This upright carries the vertical slide of a glass-engraving stage. The datum is the screw's axis at the lower face of its upper bearings; distances run down the screw.

- Two 15 mm rails at ±71, 340 long from -42, M4 screws every 60 from 20 inside the end.
- Bearing housings 60 wide: -76 to -0.6 (M5 at -52 and -10, ±23.5) and 281 to 301 (M5 at 291, ±23).
- A motor plate above -76 reaches 16 behind the rail seats.
- Two gussets stand against the front, rail-side face, 15 thick, at ±110.5: M6 at 115, 170, 225 and 280. Locating pins, 6 mm, on the right one at 98 and 253.
- A brake cable passes to the back at 14, -42. Sensor bracket: M4 at -53, -71 ±12.5. Cable bracket: M4 on the left edge at 133 and 147.
- Load: 580 N down through the upper bearing housing, and 150 N m forward through guide blocks 86 apart; the upper ones rise to 48.
- 300 a year.

Straight rails need seats cut in one set-up, so this is a flat plate with all its seats milled from the front: 377 × 236 × 20 mm in 6061-T6. The blank is laser-cut with an allowance, then milled on its edge and seats.

The seats are 1 mm deep and 0.1 mm wider than rails and housings. Pushed against one side of their seats, the rails lie parallel without a fixture. The plate ends at -76 because the motor plate reaches behind the seats there, and at 301 with the lower support. Its width is flush with the gussets' outer faces.

At the top of travel the upper blocks pull with 150 / 0.086 = 1,740 N, 67 mm above the highest gusset screw. On the 19 mm left under the seats that stays below 10 MPa. The thickness serves stiffness and gives the rail and housing screws deep threads.

Gusset screws pass through 6.6 mm holes, and two reamed 6 mm holes fix the position. An 11 mm hole leaves room for a bush round the brake cable.

CAD program (build123d, mm):

```python
"""Column, drawn lying on its back, front up (+z). x runs down the screw from the brief's datum and y to the right; z = 0 is the floor of the seats, 29 mm behind the screw's axis."""

from collections import namedtuple
from build123d import *

X, Y, Z = Vector(1, 0, 0), Vector(0, 1, 0), Vector(0, 0, 1)
CUT = Mode.SUBTRACT
PITCH = {3: 0.5, 4: 0.7, 5: 0.8, 6: 1, 8: 1.25}
CLEAR = {3: 3.4, 4: 4.5, 5: 5.5, 6: 6.6, 8: 9}
DOWEL_D = 6


def grid(*axes):
    """Every point of a pattern; each coordinate is a number or several."""
    xs, ys, zs = ([a] if isinstance(a, (int, float)) else a for a in axes)
    return [Vector(x, y, z) for x in xs for y in ys for z in zs]


def about(half, middle=0):
    return middle - half, middle + half


SKIRT = 110
BRACKET_T = 2
SCREW_H = 29
SEAT = 1
SEAT_PLAY = 0.1
RAIL_W = 15
RAIL_PITCH = 60
RAIL_END = 20
HOUSING_W = 60
SUPPORT_L = 20
SUPPORT_H = 48
HOUSING_BOLTS = grid((-52, -10), about(23.5), 2 * SCREW_H)
SUPPORT_BOLTS = grid(SUPPORT_L / 2, about(23), SUPPORT_H)
BRAKE_PASS = Vector(14, -42, SEAT)
BUSH_HOLE = 11
Slide = namedtuple("Slide", "at travel bed half thick gauge rail_from rail span nut blocks carriage carriage_half sensor looks")
COLUMN_X = 44
COLUMN_Y = 525
Y_SLIDE = Slide(Plane((COLUMN_X, 197, SKIRT + 9), Y, Z).location, (-65, 335), (-85, 735), 120, 10, 71, -2, 700, 481, 113, (0, 195), (-37, 234), 103, (700, 97), -1)
Z_SLIDE = Slide(Plane((COLUMN_X, COLUMN_Y, 495), -Z, -Y).location, (-30, 100), (-76, 301), 118, 20, 71, -42, 340, 281, 218, (-70, 16), (-104, 51), 89, (-69, -71), 1)
SENSOR_BOLTS = grid(-18, about(12.5), 0)
GUSSET_T, COLUMN_FACE = 15, COLUMN_Y - SEAT
GUSSET_BACK = grid(0, COLUMN_FACE, (215, 270, 325, 380))
BACK_DOWELS = grid(0, COLUMN_FACE, (242, 397))
CHAIN_ARM_SCREWS = grid(COLUMN_X - Z_SLIDE.half, COLUMN_FACE + 10, (348, 362))


def facing(points, way):
    return [Plane(p, z_dir=way).location for p in points]


def moved(points, by):
    return [Vector(p) + by for p in points]


def within(place, points):
    """Points given in the frame of a place."""
    return [(place * Pos(Vector(p))).position for p in points]


def block(xs, ys, zs, mode=Mode.ADD):
    with Locations((min(xs), min(ys), min(zs))):
        Box(*(abs(b - a) for a, b in (xs, ys, zs)), align=Align.MIN, mode=mode)


def rods(points, way, d, length, mode=Mode.ADD):
    with Locations(*facing(points, way)):
        Cylinder(d / 2, length, align=(Align.CENTER, Align.CENTER, Align.MIN), mode=mode)


def holes(points, out, d, depth):
    rods(points, -out, d, depth, CUT)


def blind_threads(points, out, m, depth):
    holes(points, out, m, depth)
    holes(points, out, round(m - PITCH[m], 1), depth + 3 * PITCH[m])


def rail_bolts(s, y, z):
    return grid(range(s.rail_from + RAIL_END, s.rail_from + s.rail, RAIL_PITCH), y, z)


def sensor_bracket_place(s):
    """In the slide's frame. On the column the foot points the other way."""
    return Pos(*s.sensor, SEAT) * (Pos(-BRACKET_T, 0, 0) * Rot(0, 0, 180) if s is Z_SLIDE else Pos())


def bed(s):
    """A plate with seats for two rails and for the screw's housings."""
    block(s.bed, about(s.half), (SEAT - s.thick, SEAT))
    for y, w in ((-s.gauge, RAIL_W), (0, HOUSING_W), (s.gauge, RAIL_W)):
        block(s.bed, about((w + SEAT_PLAY) / 2, y), (0, SEAT), CUT)
    holes(rail_bolts(s, about(s.gauge), SEAT) + within(sensor_bracket_place(s), SENSOR_BOLTS), Z, 4, s.thick)
    holes([Vector(b.X, b.Y, SEAT) for b in HOUSING_BOLTS + moved(SUPPORT_BOLTS, X * s.span)], Z, 5, s.thick)


def beside(s, side, points):
    """Points on one edge of a slide's carriage."""
    return moved(points, X * (COLUMN_X + side * s.carriage_half))


COLUMN_BOLTS = [b + X * x + Y * Z_SLIDE.thick for x in about(Y_SLIDE.carriage_half + GUSSET_T / 2, COLUMN_X) for b in GUSSET_BACK]
COLUMN_DOWELS = moved(beside(Y_SLIDE, 1, BACK_DOWELS), X * (GUSSET_T / 2))

with BuildPart() as p:
    bed(Z_SLIDE)
    holes(within(Z_SLIDE.at.inverse(), COLUMN_BOLTS), -Z, CLEAR[6], Z_SLIDE.thick)
    holes(within(Z_SLIDE.at.inverse(), COLUMN_DOWELS), Z, DOWEL_D, Z_SLIDE.thick)
    blind_threads(within(Z_SLIDE.at.inverse(), CHAIN_ARM_SCREWS), -Y, 4, 9)
    holes([BRAKE_PASS], Z, BUSH_HOLE, Z_SLIDE.thick)

result = p.part
```
